- Rear radial bearing of a hand-turned valve shaft.
- Housing: a steel bore of 23.00 mm. Shaft: a steel journal of 17.96 mm.
- Datum: the end face of a soft seal, on which the ring rests. A shoulder on the shaft stands 2.0 mm above it and comes up to 0.5 mm nearer over the valve's life. The ring must never carry the shaft's axial force.
- Motion: 60° to and fro, slowly, a few times an hour.
- Radial load: up to 350 N, when the user pushes hard against an end stop.
- No regular lubrication; traces of solvent vapour; 4 to 80 °C.
- 3,000 a year.

Slow, dry swings on steel call for a plain polymer bearing. At 350 N the pressure is 350 / (18 × 1.4) = 14 MPa, which PEEK bears easily without grease, and solvent vapour does not harm it.

- It is a plain ring turned from rod and parted off.
- The length is 1.4 mm, +0 / −0.1. Of the 2.0 mm available, at least 0.6 mm stays free: 0.5 mm for the shoulder as it advances, and 0.1 mm for tolerances. A length of 1.5 mm would leave nothing for them: a ring turned 0.05 mm too long would take axial force at the end of the valve's life. At 1.3 mm the pressure is still only 350 / (18 × 1.3) = 15 MPa.
- The bore is 18.00 mm, giving 0.04 mm running clearance on the journal.
- The outside is 22.96 mm, so it drops into the housing by hand. PEEK grows more than steel: at 80 °C this 0.04 mm gap just closes while the bore opens, so the ring does not seize on the shaft.

The model, in OpenSCAD:

```openscad
// Bearing ring. z = 0 is its end toward the shaft's shoulder; its other end, at z = -1.4, rests on the seal.

$fn = 96;

STOP_BORE_D = 23;
RUN = 0.04;
JOURNAL_D = 18;
BEARING_RING_L = 1.4;  // +0 / -0.1, so that the shoulder never reaches it

outside = STOP_BORE_D - RUN;
bore = JOURNAL_D;
length = BEARING_RING_L;

eps = 0.01;

translate([0, 0, -length])
    difference() {
        cylinder(d = outside, h = length);
        translate([0, 0, -eps])
            cylinder(d = bore, h = length + 2 * eps);
    }
```
